This plate closes a robot joint's motor and carries its rear bearing, brake and sensors; 4,500 a year, inside a 114 mm bore. From its seat on the motor carrier (85.04 mm bore, three M3 screws on 90 mm at 90°, 210°, 330°), a 42 x 7 mm bearing, held both ways, lies from −3 to 4 mm; a 46 mm brake wheel turns at 9.3 mm height, stopped by a 4 mm pin in a 7 x 6 mm bush at 240°, about 70 N, from an 18 mm wide, 16 mm high solenoid starting at 30 mm radius, with two M2 screws 22.4 mm apart, 8 mm behind its front; and sensors sit at 16.2 mm height, 120°, on an M2 screw at 26.5 mm radius between two 2 mm dowels 10.5 mm apart. M3 posts stand on 92 mm (60°, 180°, 300°), on 88 mm (30°, 150°, 270°) and at x 45, y 3, motor leads pass at 36 mm radius at 0° and 180°, and bus wires pass beyond x = 48.

Bearing and motor must share an axis, so the 85.02 mm pilot and the 42.01 mm bearing seat are turned together, in 6061. The bearing lies between a lip and a snap ring groove, which hold it both ways.

The flange is 108 mm across and 7 mm thick, enough for the posts' M3 threads. Both lugs come from one turned collar, 6 mm thick, with the rest milled away. One holds the brake pin's bush, so the wheel's blow goes into the plate and not the solenoid. The other carries the sensors' dowels at 16.2 mm.

The pin's axis is only 2.3 mm above the plate, while the solenoid is 16 mm high. It therefore sits in a milled pocket 5.9 mm deep. Two 18 by 8 mm slots pass the motor leads, and a flat at x = 48 lets the bus by.

The model, in build123d:

```python
"""Large rear plate. Z is the joint's axis; the seat on the motor carrier, from which the brief's heights count, lies at z = 34."""

import math
from types import SimpleNamespace
from build123d import *

SHOULDER_OFFSET = 140.5
WRIST_OFFSET = 102.5
PITCH = {2: 0.4, 2.5: 0.45, 3: 0.5, 4: 0.7, 6: 1, 8: 1.25}
CLEAR = {2: 2.4, 2.5: 2.9, 3: 3.4, 4: 4.5, 8: 9}
SLIP = 0.04  # off a spigot
CLOSE = 0.02  # off a pilot that centres the motor shaft or an encoder ring
LEAD = 0.5  # lead-in chamfer
BREAK = 0.3
FLANGE_LIP = 1
FLANGE_LEDGE = 0.7
BAND_SEAT = 1.2
SLIDER_WALL = 1.2
SLEEVE_HEAD = 2
SLEEVE_SHANK = 1.6
SLEEVE_WALL = 1
CAP_STANDOFF = 30
CAP_ANGLES, BOARD_ANGLES, PLATE_ANGLES = (60, 180, 300), (30, 150, 270), (90, 210, 330)
BRAKE_ANGLE = 240
READER_ANGLE = 120
TIE_POST_INSET = 3
TIE_POST_ASIDE = 3
DOWEL = 2
DOWEL_GRIP = 3.5
BEARING_WIDTH, BEARING_SECTION, SEAL_WIDTH = 7, 6, 4  # 68 series
PLATE_DEPTH = 13
PLATE_PILOT = 6
PLATE_LIP = 3
LUG_THICKNESS, BRAKE_LUG, GUIDE_BUSH, PLATE_RECESS = 6, 14, 7, 1.4  # two lugs on the rear plate, for the brake pin's bush and the readers
PRESSURE_PLATE = 0.76
FRICTION_WASHER = 0.6
WHEEL_THICKNESS = 1.8
BRAKE_STROKE = 3
PIN_CLEAR = 0.8
BRAKE_SPRINGS = 3
CARRIER_SPIGOT = 1.5
FLANGE_PILOT = 3.5
CAM_HUB = 4.5
SOLENOID = (13, 18, 16)
SOLENOID_CORNER = 2.5
SOLENOID_GAP = 0.2
SOLENOID_EARS = 22.4
SOLENOID_EAR_SETBACK = 8
ENCODER_WIDTH, ENCODER_HUB, ENCODER_GAP, RING_GAP, READER, READER_HOLES = 4.5, 2.7, 0.5, 1.21, (8, 16, 4.5), 10.5
READER_EDGE = 2.5
READER_THREAD = 6.5
LARGE = SimpleNamespace(
    name="Large", offset=SHOULDER_OFFSET, rated=83, peak=207, speed=150, ratio=121,
    barrel=120, land=118, front=-64, port=67.5, rim=48, blend=2.5, crease=(-35, -62.3, -57),  # crease: at the sides, under the port, opposite
    top=81, cap_wall=2.5, cap_edge=8, bead=7, cap_circle=92, board=106, board_circle=88, standoff=22,  # the motor's socket hangs over the solenoid
    register=113, register_depth=5.5, circle=100, places=16, screw=4, screw_length=16, washer=(8, 0.8), gap=6.5, keyhole=8.6, twist=8, face_ring=88,
    pockets=(16, 19, 42, 46, 55.5), rib=3, boss=7, pocket_corner=2, channel=13, channel_floor=52, window=(20, 38, 33),
    gear=110, gear_length=24.5, gear_circle=102, gear_screws=12, gear_screw_length=40, gear_pilot=86, gear_ring=92, spline=63, clamp=6, output_seal=92,
    output=85, output_circle=77, output_pairs=8, output_split=90 / 8, output_screw_length=14, cam_screw=2.5, cam_screws=6, cam_hub=30, inner_seal=37,
    carrier=95, carrier_flange=5.5, shoulder=6.5, plate=108, plate_top=41, plate_screw=3, lead_slot=(18, 8),
    stator=85, stack=23, winding=5.5, stator_rim=2.2, stator_bore=63, rotor_bore=51, stack_front=-6,
    journal=30, track=28, shaft_seal=35, shaft_bore=17, tail=25, flats=24, circlip=(23.9, 1.2, 3, 4.4), wheel=46, tooth=5, encoder=36,
    bore_ring=(42.8, 1.5, 2.3), shaft_ring=(29.2, 1.5, 2.3),  # flat snap rings of the fixed bearing: groove, thickness, width
    preload=(35, 41.6, 0.5), preload_free=4, preload_fitted=2, preload_force=75,  # wave spring of the floating bearing: bore, outside, strip
    wave=(26, 35, 0.3), wave_free=2.8, wave_fitted=1, wave_force=45, shim=(25, 35, 0.5),  # nested brake springs, and their DIN 988 shim; the wheel slips at 1.54 N m
    tube=16, tube_bore=12, tube_bearing=(15, 21, 4), ring_seat=14, hub=40, hub_circle=32, bundle=3.8, inlet=28, outlet=38, inlet_net="+48V",
    sockets=dict(J3=(40, 338), J4=(30, 312), J5=(33, 228), J6=(32, 165), J7=(33, 78), J8=(27, 50), J9=(28, 200)))  # radius and angle on the board
SMALL = SimpleNamespace(
    name="Small", offset=WRIST_OFFSET, rated=9.6, peak=34, speed=180, ratio=101,
    barrel=79, land=77, front=-45, port=48, rim=33, blend=2.5, crease=(-25, -42.5, -38),
    top=64, cap_wall=2.2, cap_edge=2.8, bead=5, cap_circle=58, board=69, board_circle=55, standoff=20,
    register=72, register_depth=5.5, circle=62, places=12, screw=3, screw_length=14, washer=(6, 0.6), gap=6, keyhole=6.9, twist=10, face_ring=52.5,
    pockets=(10.5, 12.5, 24.5, 27.3, 34.5), rib=2, boss=6, pocket_corner=1.5, channel=9, channel_floor=33.5, window=(13, 24.2, 17),
    gear=70, gear_length=16, gear_circle=64, gear_screws=8, gear_screw_length=30, gear_pilot=51, gear_ring=56, spline=35, clamp=6, output_seal=56,
    output=50, output_circle=44, output_pairs=4, output_split=15, output_screw_length=14, cam_screw=2, cam_screws=4, cam_hub=22, inner_seal=28,
    carrier=59, carrier_flange=4.5, shoulder=6, plate=70, plate_top=27, plate_screw=2.5, lead_slot=(13, 6),
    stator=50, stack=14, winding=4, stator_rim=1.6, stator_bore=35, rotor_bore=26, stack_front=-7,
    journal=20, track=19, shaft_seal=27, shaft_bore=11, tail=17, flats=16, circlip=(16.2, 1, 2.3, 3.8), wheel=30, tooth=3.5, encoder=24,
    bore_ring=(32.6, 1.2, 1.75), shaft_ring=(19.4, 1.2, 1.75),
    preload=(26.4, 31.6, 0.4), preload_free=3, preload_fitted=1.6, preload_force=50,
    wave=(17.4, 24, 0.15), wave_free=2.4, wave_fitted=0.9, wave_force=11, shim=(17, 24, 1),  # the wheel slips at 0.24 N m
    tube=10, tube_bore=7, tube_bearing=(9, 14, 4.5), ring_seat=8.5, hub=28, hub_circle=20, bundle=2.8, inlet=14, outlet=27, inlet_net="+48V_IN",
    sockets=dict(J3=(26, 338), J4=(27, 318), J5=(21, 228), J6=(19, 165), J7=(18.5, 72), J8=(18, 32), J9=(17.5, 197)))
for m in (LARGE, SMALL):  # stations along the axis, from the output to the cap
    m.floor = m.port - m.register_depth
    m.mate = m.port - m.offset
    m.face = m.mate - m.register_depth
    m.lip = m.mate + FLANGE_LIP
    m.back = m.lip + FLANGE_LEDGE
    m.ring = m.lip + m.gap
    m.out = m.ring - 1
    m.pilot_end = m.out + FLANGE_PILOT
    m.hub_end = m.pilot_end - SEAL_WIDTH - BREAK
    m.cam = m.out + CAM_HUB
    m.nose = m.cam + 4
    m.gear_front = m.ring + m.clamp
    m.gear_back = m.gear_front + m.gear_length
    m.carrier_front = m.gear_back - CARRIER_SPIGOT
    m.seat = m.gear_back + m.carrier_flange
    m.room = m.seat + m.shoulder
    m.seal_front = m.carrier_front + 1
    m.preload_floor = m.seal_front + SEAL_WIDTH + 0.5
    m.front_bearing = m.preload_floor + m.preload_fitted
    m.motor_floor = m.front_bearing + BEARING_WIDTH
    m.winding_top = m.stack_front + m.stack + m.winding
    m.plate_front = m.plate_top - PLATE_DEPTH
    m.plate_lip = m.plate_top - PLATE_LIP
    m.rear_bearing = m.plate_lip - BEARING_WIDTH
    m.carrier_end = m.plate_front + PLATE_PILOT
    m.brake_seat = m.plate_top
    m.wheel_front = m.brake_seat + PRESSURE_PLATE + FRICTION_WASHER
    m.wheel_back = m.wheel_front + WHEEL_THICKNESS
    m.wheel_root = m.wheel - 2 * BRAKE_STROKE
    m.pin_z = m.wheel_front + WHEEL_THICKNESS / 2
    m.solenoid_floor = m.pin_z - SOLENOID[2] / 2 - SOLENOID_GAP
    m.wave_seat = m.wheel_back + FRICTION_WASHER + PRESSURE_PLATE
    m.shim_seat = m.wave_seat + m.wave_fitted + (BRAKE_SPRINGS - 1) * m.wave[2]
    m.clip = m.shim_seat + m.shim[2]
    m.motor_ring = m.clip + m.circlip[1]
    m.clip_groove = (m.clip - 0.1, m.motor_ring)
    m.bore_groove = (m.rear_bearing - m.bore_ring[1] - 0.05, m.rear_bearing + 0.05)
    m.shaft_groove = (m.plate_lip - 0.05, m.plate_lip + m.shaft_ring[1] + 0.05)
    m.lug_top = m.motor_ring + (ENCODER_HUB + ENCODER_WIDTH - READER[2]) / 2  # a reader's middle faces the middle of its magnet rim
    m.lug_height = m.lug_top - m.plate_top
    m.shaft_end = m.motor_ring + ENCODER_WIDTH
    m.tail_bearing = m.shaft_end - m.tube_bearing[2]
    m.output_ring = m.shaft_end + RING_GAP
    m.tube_start = m.face + SLEEVE_HEAD + SLEEVE_SHANK + 0.4
    m.tube_end = m.output_ring + ENCODER_WIDTH
    m.board_z = m.plate_top + m.standoff
    m.cap_seat = m.plate_top + CAP_STANDOFF
    m.ledge = m.land - 2 * (BAND_SEAT + SLIDER_WALL)
    m.bearing = m.journal + 2 * BEARING_SECTION
    m.motor_bearing = (m.journal, m.bearing, BEARING_WIDTH)
    m.hub_boss = m.tube + 4
    m.neck = m.bundle + 2 * SLEEVE_WALL
    m.lead_radius = (m.stator + m.stator_bore) / 4 - 0.75
    m.plate_circle = (m.carrier + m.stator) / 2
    m.reader_radius = m.encoder / 2 + ENCODER_GAP
    m.post_radius = m.wheel / 2 + 3.5
    m.reader_back = m.post_radius + READER_EDGE
    m.lug_inside = m.wheel / 2 + PIN_CLEAR
    m.lug_outside = m.lug_inside + LUG_THICKNESS
    m.brake_radius = m.lug_outside + SOLENOID_GAP
    m.flat = m.carrier / 2 + 0.5  # rear plate and board leave the wires a way past
    m.tie_post = (m.flat - TIE_POST_INSET, TIE_POST_ASIDE)
    m.thread = m.screw_length - m.washer[1] - (m.back - m.face) + 1.5 * PITCH[m.screw] + 0.15
DOWN = (Align.CENTER, Align.CENTER, Align.MAX)


def polar(radius, angle):
    return radius * math.cos(math.radians(angle)), radius * math.sin(math.radians(angle))


def on_circle(diameter, angles):
    return [polar(diameter / 2, a) for a in angles]


def pair(radius, apart, angle):
    """Two points that far apart, across the ray at that angle."""
    return [polar(math.hypot(radius, apart / 2), angle + side * math.degrees(math.atan2(apart / 2, radius))) for side in (-1, 1)]


def on_top(points, z):
    return [Pos(x, y, z) for x, y in points]


def radial(radius, z, angle=0):
    return Rot(0, 0, angle) * Pos(radius, 0, z) * Rot(0, 90, 0)


def corners(profile):
    """A profile of (diameter, z) or (diameter, z, chamfer) as plain (radius, z) points."""
    points, out = [Vector(p[0] / 2, p[1]) for p in profile], []
    for k, p in enumerate(profile):
        beside = (points[k - 1], points[(k + 1) % len(points)])
        out += [points[k] + (q - points[k]).normalized() * p[2] for q in beside] if len(p) > 2 else [points[k]]
    return [(p.X, p.Y) for p in out]


def turned(profile, mode=Mode.ADD):
    """Revolves a profile about Z."""
    with BuildSketch(Plane.XZ) as section:
        Polygon(*corners(profile), align=None)
    revolve(section.sketch, Axis.Z, mode=mode)


def annulus(bore, outside, start, end):
    return [(bore, start), (outside, start), (outside, end), (bore, end)]


def drilled(diameter, depth):
    Cylinder(diameter / 2, depth, align=DOWN, mode=Mode.SUBTRACT)


def drill_depth(size, depth):
    return depth + 1.5 * PITCH[size] + 0.1


def tapped(size, depth):
    """A blind thread, with the tap drill's hole below it."""
    drilled(size, depth)
    drilled(size - PITCH[size], drill_depth(size, depth))


def reamed(diameter, depth):
    """A blind hole for a pin, with the drill's hole below it."""
    drilled(diameter, depth)
    drilled(diameter - 0.2, depth + 1)


def plate_holes(m):
    return on_circle(m.plate_circle, PLATE_ANGLES)


def cap_holes(m):
    return on_circle(m.cap_circle, CAP_ANGLES)


def board_holes(m):
    return on_circle(m.board_circle, BOARD_ANGLES)


def solenoid_holes(m):
    return pair(m.brake_radius + SOLENOID_EAR_SETBACK, SOLENOID_EARS, BRAKE_ANGLE)


def reader_dowels(m):
    return pair(m.post_radius, READER_HOLES, READER_ANGLE)


def reader_holes(m):
    return [polar(m.post_radius, READER_ANGLE)]


def brake_frame(m, radius):
    return radial(radius, m.pin_z, BRAKE_ANGLE)


def rear_plate_profile(m):
    """With the whole collar from which the two lugs are left. The rear bearing is fixed between the lip and a snap ring."""
    seat, pilot = m.bearing + CLOSE / 2, m.stator + SLIP - CLOSE
    return [(seat, m.plate_front, BREAK), (pilot, m.plate_front, LEAD), (pilot, m.carrier_end), (m.plate, m.carrier_end, BREAK), (m.plate, m.plate_top, LEAD),
            (2 * m.lug_outside, m.plate_top), (2 * m.lug_outside, m.lug_top, BREAK), (2 * m.lug_inside, m.lug_top, BREAK), (2 * m.lug_inside, m.plate_top - PLATE_RECESS),
            (m.bearing - 5, m.plate_top - PLATE_RECESS, BREAK), (m.bearing - 5, m.plate_lip), (seat, m.plate_lip)]


LUGS = ((BRAKE_ANGLE, BRAKE_LUG), (READER_ANGLE, READER[1]))
m = LARGE

with BuildPart() as plate:
    turned(rear_plate_profile(m))
    turned(annulus(m.bearing - 1, m.bore_ring[0], *m.bore_groove), Mode.SUBTRACT)
    with BuildSketch(Plane.XY.offset(m.plate_top)):
        Circle(m.lug_outside + 1)
        for angle, width in LUGS:
            Rectangle(m.plate, width, rotation=angle, align=(Align.MIN, Align.CENTER), mode=Mode.SUBTRACT)
    extrude(amount=m.lug_height, mode=Mode.SUBTRACT)
    with BuildSketch(Plane.XY.offset(m.solenoid_floor)):
        with PolarLocations(m.brake_radius, 1, BRAKE_ANGLE):
            RectangleRounded(m.plate / 2, SOLENOID[1] + 2 * SOLENOID_GAP, SOLENOID_CORNER, align=(Align.MIN, Align.CENTER))
    extrude(amount=SOLENOID[2], mode=Mode.SUBTRACT)
    with Locations(brake_frame(m, m.brake_radius)):
        drilled(GUIDE_BUSH, LUG_THICKNESS + 1)
    split(bisect_by=Plane.YZ.offset(m.flat), keep=Keep.BOTTOM)
    with BuildSketch(Plane.XY.offset(m.plate_top)):
        with PolarLocations(m.lead_radius, 2):  # phase leads and Hall leads
            SlotOverall(*m.lead_slot, rotation=90)
    extrude(amount=-PLATE_DEPTH, mode=Mode.SUBTRACT)
    with Locations(*on_top(plate_holes(m), m.plate_top)):
        drilled(CLEAR[m.plate_screw], PLATE_DEPTH)
    with Locations(*on_top([*cap_holes(m), *board_holes(m), m.tie_post], m.plate_top)):
        drilled(3, PLATE_DEPTH)
    with Locations(*on_top(solenoid_holes(m), m.plate_top)):
        tapped(2, 5)
    with Locations(*on_top(reader_holes(m), m.lug_top)):
        tapped(2, READER_THREAD)
    with Locations(*on_top(reader_dowels(m), m.lug_top)):
        reamed(DOWEL, DOWEL_GRIP)

result = plate.part
```
